Background: in a robot's hip, one drive swings the leg sideways and a second turns it about a vertical axis. This part carries the second drive on the first one's output. Left and right hips should share it.

Datum: the vertical axis at the second drive's output face; x forward, z up.

1. First drive: output face at x = -120, z = 28, facing forward, 66 mm across, with a 30 mm pilot bore, a 3 mm clocking pin and four M6 threads on a 42 mm circle. A fixed plate surrounds it up to x = -114.5, with a 74 mm hole.
2. Second drive: 95 mm body above, nose 74 mm, six M4 threads on an 86 mm circle, mounting face at z = 2.5.
3. Fixed stop pins, 20 mm thick, stand 59 mm from the first axis on the robot's inner side, 42.3 degrees below and 36.5 above horizontal. They must stop the part at 32.5 degrees outward and 12.5 inward.
4. An M8 stop pin for the leg, at x = -66.8.
5. Load: 880 N upward, up to 81 mm in front of the vertical axis.

Ten a year.

The load acts up to 201 mm in front of the first drive, so this is a short cantilever that must not droop. At the upright's front face, x = -101, it bends with 880 × 0.182 = 160 N m. An 8 mm floor alone, 67 mm wide, would see about 225 MPa there. Two side ribs, 5 mm thick and 19 mm high, bring that to about 90 MPa and make the section twelve times as stiff.

The floor becomes a ring round the second drive's nose. The 12 mm upright bolts to the first drive through a boss 7 mm high, which reaches through the fixed plate's hole and leaves 1.5 mm between the moving and fixed faces.

Tabs on both sides of the upright reach 64 mm from the roll axis and meet the stop pins. Because they are symmetrical, one piece serves either hip. It is milled from a 7075 block in three set-ups.

The part in build123d (millimetres):

```python
"""Roll yoke. From the roll output to the ring that carries the yaw unit. The yaw unit's output face is z = 0."""

import math
from typing import NamedTuple
from build123d import *

class Thread(NamedTuple):
    pitch: float
    clear: float  # clearance hole
    head: float  # ISO 4762 head
    sink: float  # its counterbore
    key: float  # its socket


M = {2: Thread(0.4, 2.4, 3.8, 4.4, 1.5), 2.5: Thread(0.45, 2.9, 4.5, 5, 2), 3: Thread(0.5, 3.4, 5.5, 6.2, 2.5), 4: Thread(0.7, 4.5, 7, 7.6, 3),
     5: Thread(0.8, 5.5, 8.5, 9.5, 4), 6: Thread(1, 6.6, 10, 11, 5), 8: Thread(1.25, 9, 13, 14, 6)}
BALL_BEARING = {"6800": (10, 19, 5), "6801": (12, 21, 5), "6802": (15, 24, 5), "6804": (20, 32, 7),
                "MR117": (7, 11, 3), "MR128": (8, 12, 3.5), "6700": (10, 15, 4)}  # bore, outside, width
STOCK_LENGTHS = (4, 5, 6, 8, 10, 12, 14, 16, 18, 20, 22, 25, 30, 35, 40, 45, 50, 55)
LEAD_IN = 0.4  # chamfer on bores, spigots and shaft ends
PILOT_PLAY = 0.04  # off the diameter of a locating spigot


class Driver(NamedTuple):
    """A round servo board, and the ring encoder that it sits on."""
    name: str
    d: float
    hole: float
    pcd: float
    screw: float
    angles: tuple
    encoder_d: float
    encoder_w: float
    phase_r: float  # motor leads, about +x
    phases: tuple  # their angles
    plug_r: float  # supply plugs, on +y and -y
    plug_h: float
    lead_d: float
    core_hole: float  # for a lead's bared end
    socket_at: tuple  # the encoder's socket, on the underside
    ring_lift: float  # the rotor's encoder ring, above the head's seat


LARGE_DRIVER = Driver("Large", 56, 12, 46, 2.5, (45, 135, 225, 315), 54, 11, 23, (-20, 0, 20), 19, 24, 2.5, 2.15, (-20, 9.5), 4.7)
ROTOR_RING_W = 1.3
RING_GAP = 0.6


class Unit(NamedTuple):
    """A hollow joint unit. Its output face is z = 0; crossed-roller bearing, reducer, motor, brake, encoders and board follow along +z."""
    name: str
    d: float
    bearing_w: float
    hub_d: float  # the bearing's inner ring
    pilot_d: float
    out_pcd: float
    out_screw: float
    out_n: int
    case_pcd: float
    case_screw: float
    case_n: int
    gear: str
    gear_w: float
    ratio: int
    stator_d: float
    stator_bore: float
    stator_w: float
    race: str
    tube_d: float
    brake_d: float
    brake_w: float
    body_d: float
    chamber_d: float
    driver: Driver
    rated: float  # N m at the output
    peak: float
    grams: tuple  # output bearing, reducer, motor, brake
    duty: str = ""  # names a reducer of another ratio in the same unit
    nut_room: float = 0  # more wall, where neither a brake nor a tall encoder head takes the rotor's nut

    @property
    def gear_end(self): return self.bearing_w + self.gear_w

    @property
    def housing_z(self): return self.gear_end + PLATE_T

    @property
    def flange_end(self): return self.housing_z + FLANGE_W[self.case_screw]

    @property
    def race_w(self): return BALL_BEARING[self.race][2]

    @property
    def stator_z(self): return self.gear_end + self.race_w + 0.5

    @property
    def wall_z(self): return self.stator_z + self.stator_w + 1

    @property
    def rear_race_z(self): return self.wall_z - 0.3

    @property
    def brake_z(self): return self.wall_z + self.race_w + 1 + self.nut_room

    @property
    def encoder_z(self): return self.brake_z + self.brake_w

    @property
    def ring_z(self): return self.encoder_z + self.driver.ring_lift

    @property
    def nut_z(self): return self.ring_z + ROTOR_RING_W - BALL_BEARING[STEADY[self.tube_d]][2] - NUT_NECK

    @property
    def output_ring_z(self): return self.ring_z + ROTOR_RING_W + RING_GAP

    @property
    def board_z(self): return self.encoder_z + self.driver.encoder_w

    @property
    def length(self): return self.board_z + RIM_H if self.chamber_d else self.brake_z

    @property
    def lead_r(self): return max(self.driver.phase_r, (self.stator_bore + self.driver.lead_d) / 2)


PLATE_T = 2.5
RIM_H = 6.5
NOSE_H, NOSE_W = 2.5, 4  # the bearing's mounting face lies behind the output face, round a pilot nose
PILOT_H, DOWEL_D, DOWEL_H = 2, 3, 3  # a link's spigot in the inner ring, and the ring's clocking pin
STEADY = {7: "MR117", 8: "MR128", 10: "6700"}  # by the tube: the ball bearing in the rotor's nut that steadies it at the encoder
NUT_NECK = 3
FLANGE_W = {3: 13, 4: 14.5}  # by its screws: the tapped front of a leg unit's housing, with a floor behind the tap drill's point
HIP = Unit("Hip", 95, 13, 66, 30, 42, 6, 4, 86, 4, 6, "cycloidal reducer 95 x 17", 17, 20, 72, 42, 27, "6802", 10, 0, 0, 82, 0, LARGE_DRIVER, 32, 102,
           (520, 430, 410, 0))
LEG = Unit("Leg", 116, 14, 84, 40, 64, 6, 6, 106, 4, 8, "cycloidal reducer 116 x 24", 24, 33, 96, 58, 29, "6804", 10, 0, 0, 104, 96, LARGE_DRIVER, 122,
           244, (760, 830, 720, 0))
ROLL_Z = 960
ROLL_X = -120
YAW_Z = 932
RING_T, BOSS_H, YOKE_T = 8, 7, 12  # a unit's mounting ring, the driven link's boss through it, the driven link
HIP_RING_D = 100
YAW_RANGE = (-35, 35)
OVERRUN = 2.5
STOP_D = 20
ROLL_TAB = (64, 14)
LOW = (Align.CENTER, Align.CENTER, Align.MIN)
HIGH = (Align.CENTER, Align.CENTER, Align.MAX)


def polar(r, angle):
    return r * math.cos(math.radians(angle)), r * math.sin(math.radians(angle))


def circle_of(pcd, n, first=None):
    """n places on a bolt circle; the first lies half a step from x."""
    return [polar(pcd / 2, (180 / n if first is None else first) + 360 * k / n) for k in range(n)]


def facing(origin, z_dir, x_dir):
    return Plane(origin, x_dir=x_dir, z_dir=z_dir)


def top(z):
    return Plane.XY.offset(z)


def outline(corners, plane=Plane.XY):
    """A polygon; a third number rounds that corner."""
    with BuildSketch(plane) as sketch:
        with BuildLine():
            Polyline(*[c[:2] for c in corners], close=True)
        make_face()
        for c in corners:
            if len(c) > 2:
                fillet(sketch.vertices().sort_by_distance((*c[:2], 0))[0], c[2])
    return sketch.sketch


def both_ways(points):
    return points + [(-p[0], *p[1:]) for p in points[::-1] if p[0]]


def lobes(circles, plane=Plane.XY):
    """Circles (x, y, r), in anticlockwise order, joined by their outer tangents."""
    ways = [math.degrees(math.atan2(b[1] - a[1], b[0] - a[0]) - math.acos((a[2] - b[2]) / math.dist(a[:2], b[:2])))
            for a, b in zip(circles, circles[1:] + circles[:1])]
    on = lambda c, angle: Vector(c[:2]) + Vector(polar(c[2], angle))
    with BuildSketch(plane) as sketch:
        with BuildLine():
            for k, (a, b) in enumerate(zip(circles, circles[1:] + circles[:1])):
                ThreePointArc(on(a, ways[k - 1]), on(a, ways[k - 1] + (ways[k] - ways[k - 1]) % 360 / 2), on(a, ways[k]))
                Line(on(a, ways[k]), on(b, ways[k]))
        make_face()
    return sketch.sketch


def pegs(face, spots, d, height, mode=Mode.ADD):
    """Round bosses that stand on a face."""
    with Locations(*[face.location * Pos(*spot) for spot in spots]):
        Cylinder(d / 2, height, align=LOW, mode=mode)


def holes(face, spots, d, depth):
    """Holes that go into a face."""
    with Locations(*[face.location * Pos(*spot) for spot in spots]):
        Cylinder(d / 2, depth, align=HIGH, mode=Mode.SUBTRACT)


def spigot(face, d, height, at=(0, 0)):
    """A locating spigot with its lead-in."""
    pegs(face, [at], d, height - LEAD_IN)
    with Locations(face.location * Pos(*at, height - LEAD_IN)):
        Cone(d / 2, d / 2 - LEAD_IN, LEAD_IN, align=LOW)


def seat(face, d, depth, at=(0, 0)):
    """A fitting bore with its lead-in."""
    holes(face, [at], d, depth)
    with Locations(face.location * Pos(*at)):
        Cone(d / 2, d / 2 + LEAD_IN, LEAD_IN, align=HIGH, mode=Mode.SUBTRACT)


def stock_length(most):
    return max(n for n in STOCK_LENGTHS if n <= most)


def out_holes(u):
    return circle_of(u.out_pcd, u.out_n)


def dowel_at(u):
    return -u.out_pcd / 2, 0


def mount_holes(u):
    return circle_of(u.case_pcd, u.case_n)


def gear_flange_t(u):
    return u.out_screw + 2.5


def nose_d(u):
    return u.hub_d + 2 * (NOSE_W if u.name in ("Hip", "Leg") else 2)


def output_seat(face, u, thickness, boss=0, bore=0, sunk=True):
    """What a driven link has where it meets a unit's output: boss, pilot, clocking hole and screw holes. face: the output face, looking at the unit."""
    if boss:
        pegs(face.offset(-boss), [(0, 0)], u.hub_d, boss)
    spigot(face, u.pilot_d - PILOT_PLAY, PILOT_H)
    holes(face, [dowel_at(u)], DOWEL_D, DOWEL_H + 1.5)
    holes(face, out_holes(u), M[u.out_screw].clear, boss + thickness)
    if sunk:
        pegs(face.offset(-boss - thickness), out_holes(u), M[u.out_screw].sink, output_sink(u, boss + thickness), Mode.SUBTRACT)
    if bore:
        holes(face.offset(PILOT_H), [(0, 0)], bore, PILOT_H + boss + thickness)


def output_sink(u, thickness):
    """Depth of the counterbores: the heads lie below the face, and stock screws end inside the reducer's thread."""
    grip = thickness - u.out_screw + u.bearing_w
    length = stock_length(grip + gear_flange_t(u) - 0.5)
    return u.out_screw + max(0, grip + gear_flange_t(u) - 1 - length) if length < grip + u.out_screw else u.out_screw


def mounting_ring(face, u, at=(0, 0)):
    """What carries a leg unit: the bore for the bearing's nose, and counterbored screws. face: the ring's face that the unit lies on."""
    face = Plane(face.location * Pos(*at))
    seat(face, nose_d(u), RING_T)
    holes(face, mount_holes(u), M[u.case_screw].clear, RING_T)
    pegs(face.offset(-RING_T), mount_holes(u), M[u.case_screw].sink, u.case_screw, Mode.SUBTRACT)


YAW_HALF = LEG.hub_d / 2 + 1  # the yaw yoke's half width
YAW_STOP = (-(YAW_HALF + STOP_D / 2) / math.cos(math.radians(YAW_RANGE[1] + OVERRUN)), 0)  # it meets the yaw yoke's back

x, rise, half, blend = ROLL_X + BOSS_H, ROLL_Z - YAW_Z, HIP.hub_d / 2 + 0.5, 6.5
with BuildPart() as yoke:
    extrude(lobes([(0, 0, HIP_RING_D / 2), (x + 28, half - 6, 6), (x + 28, 6 - half, 6)], top(NOSE_H - RING_T)), RING_T)
    with BuildSketch(Plane.YZ.offset(x)) as back:
        with Locations((0, rise)):
            Circle(half)
        add(outline(both_ways([(half, NOSE_H - RING_T), (half, rise, blend), (ROLL_TAB[0], rise), (ROLL_TAB[0], rise + ROLL_TAB[1])])))
        fillet([v for v in back.vertices() if v.Y > rise + 1 and 1 < abs(v.X) < half], blend)
    extrude(amount=YOKE_T)
    extrude(outline([(x, -half), (-38, -half), (-38, half), (x, half)], top(NOSE_H - RING_T)), rise - blend - NOSE_H + RING_T)  # ribs
    extrude(outline([(x + YOKE_T, 5 - half, 6), (0, 5 - half), (0, half - 5), (x + YOKE_T, half - 5, 6)], top(NOSE_H)), rise, mode=Mode.SUBTRACT)
    pegs(top(NOSE_H), [(0, 0)], HIP.d + 2, rise, Mode.SUBTRACT)
    mounting_ring(top(NOSE_H), HIP)
    output_seat(facing((ROLL_X, 0, rise), (-1, 0, 0), (0, 0, -1)), HIP, YOKE_T, BOSS_H, 12, sunk=False)
    holes(top(NOSE_H), [YAW_STOP], 8, RING_T)

result = yoke.part
```
